Design the sliding tube of a glass lifter's telescopic boom. The datum is the centre of the outer tube's mouth with the boom in, x forward and z up. The outer tube is 108 mm wide and 148 mm high inside and free for 1,400 mm behind the mouth; pads 80 mm long and 13.7 mm thick fill the gap all round but for 0.3 mm of play a side, those at the mouth centred at x -40. The tube travels 650 mm. It carries 600 kg, 1,274 mm ahead of the mouth, up to 180 mm of travel, and 300 kg, 1,744 mm ahead, at full travel. Two side pads at its tail are held by M8 screws, 44 mm apart; the tail's upper and lower pads sit on plates that are welded to the tube later. In front, two plates 80 mm apart grip its sides, and a 10 mm plate closes its end. Between them a lever, of 39 mm radius at its pivot and 28 mm at its tip 300 mm away, turns about x 270, z -97 and leans back up to 36° from upright. Outdoors; 200 a year.

Pads and side plates fix the outside at 80 × 120 mm, which is a stock hollow section; the wall is my choice. The worst moment is 600 kg at 1,314 mm from the mouth pads, 7.7 kN m. With an 8 mm wall in S355 that is 90 MPa, which leaves room for the head's own weight and for shocks. The same wall also takes the pad screws' M8 threads, so the tail needs no inserts.

The tube is 1,335 mm long on its axis. At full travel 550 mm stay inside the outer tube, with the pads' centres 470 mm apart, and 300 kg then presses the tail pads with about 11 kN.

The front end is sawn at 35°, longer at the bottom. This follows the lever when it leans back and leaves about 7.5 mm between it and the end plate; a square end of the same length would be in its way. Sawing, drilling and tapping are all the work there is.

CAD program (CadQuery, mm):

```python
"""Inner boom. The brief's datum lies at x 1530 here, on the tube's axis."""

from math import radians, tan
import cadquery as cq

INNER = (80, 120, 8)
TUBE_R = 12
INNER_U = (330, 1665)
INNER_MITRE = 35
PAD = (80, 50, 13.7)
PAD_PITCH = 44


def rounded_bar(w, h, r, start, length):
    return (
        cq.Workplane("YZ", origin=(start, 0, 0))
        .rect(w, h)
        .extrude(length)
        .edges("|X")
        .fillet(r)
    )


def hollow_section(w, h, wall, r, start, length):
    outside = rounded_bar(w, h, r, start, length)
    inside = rounded_bar(w - 2 * wall, h - 2 * wall, r - wall, start, length)
    return outside.cut(inside)


def mitre(x, angle, h, w):
    """What lies beyond x, along a plane turned by angle about y."""
    run = h * tan(radians(angle))
    return (
        cq.Workplane("XZ")
        .polyline([(x + run, -h), (x + 2 * h, -h), (x + 2 * h, h), (x - run, h)])
        .close()
        .extrude(w, both=True)
    )


TAIL_PAD_U = INNER_U[0] + PAD[0] / 2

pad_holes = (
    cq.Workplane("XZ", origin=(TAIL_PAD_U, 0, 0))
    .pushPoints([(-PAD_PITCH / 2, 0), (PAD_PITCH / 2, 0)])
    .circle(8 / 2)
    .extrude(INNER[0], both=True)
)

tube = (
    hollow_section(*INNER, TUBE_R, INNER_U[0], INNER_U[1] - INNER_U[0] + INNER[1])
    .cut(mitre(INNER_U[1], INNER_MITRE, INNER[1], INNER[0]))
    .cut(pad_holes)
)

result = tube
```
